Short strut for the frame of a construction toy. It joins two flat connectors whose hubs are 37.5 mm apart.

Each socket's floor is 10.1 mm from its hub and the socket is 8.6 mm deep. It is made for a round bar of 6.35 mm. Two rounded ribs of 1.35 mm radius, one on each side, stand in the socket. They are centred 3.2 mm from the floor, and their crests are 2.25 mm from the socket's axis. They are what must stop the strut pulling out. A child snaps the strut in sideways and takes it out again many times, with up to 50 N. The frame itself loads it with only a few newtons. Used indoors; 200,000 a year.

The two socket floors leave 37.5 − 2 × 10.1 = 17.3 mm. The rod is 17.2 mm long, with 0.04 mm free at each end. It is moulded in acetal, which slides past the ribs without scuffing and stands repeated snapping.

Each end has a flange and then a rounded waist 4.6 mm across, centred on the ribs. The ribs leave 4.5 mm between their crests, so they hold the waist with 0.05 mm a side. A 50 N pull on the waist gives 50 / 16.6 = 3 MPa. A small chamfer on the flange eases it past the socket floor.

A solid 6.35 mm middle would cool slowly and sink. Four flutes, 5 mm long, leave a cross of 2.5 mm ribs there. The rod is round for 1.6 mm past each waist, and beyond that the ribs keep the full 6.35 mm. The mould parts along the length, and neither the waists nor the flutes need a side core.

The part in CadQuery (millimetres):

```python
"""Large green rod."""

import math
import cadquery as cq

rod = 6.35         # rod diameter
web = 2.5          # width of the four ribs of a shank; a socket's locking ribs bear in the flutes between them
floor = 10.1       # hub centre to the floor of a socket
lock_r = 1.35      # radius of the two locking ribs
lock_off = 3.6     # socket axis to the centre of a locking rib
tip_r = 0.6        # rounding of arm tips and cells

SEAT_PLAY = 0.04            # round a rod's flange
RIB_GRIP = 0.05
GRID = 37.5                 # hub to hub; each other step is the side or the diagonal of its square

# Socket floor to the locking ribs: here lies a rod's neck, or the centre of a crosswise rod.
lock = rod / 2 + SEAT_PLAY

# Half the length of a locking rib, where it meets its arm.
foot = math.sqrt(lock_r ** 2 - (lock_off - lock) ** 2)

length = GRID - 2 * floor

# Flange, neck and round grip along +X, the socket's floor at the origin.
r, neck = rod / 2, lock_off - lock_r + RIB_GRIP
edge = tip_r / 2
rod_end = (
    cq.Workplane("XY")
    .moveTo(lock - foot, r)
    .lineTo(SEAT_PLAY + edge, r)
    .lineTo(SEAT_PLAY, r - edge)
    .lineTo(SEAT_PLAY, 0)
    .lineTo(length / 2, 0)
    .lineTo(length / 2, r)
    .lineTo(lock + foot, r)
    .threePointArc((lock, neck), (lock - foot, r))
    .close()
    .revolve(360, (0, 0, 0), (1, 0, 0))
)

# The flutes that leave a shank its four ribs.
flutes = (
    cq.Workplane("YZ")
    .workplane(offset=length / 2 - web)
    .rarray(web + r, web + r, 2, 2)
    .rect(r, r)
    .extrude(2 * web)
)

result = rod_end.mirror("YZ", (length / 2, 0, 0), union=True).cut(flutes)
```
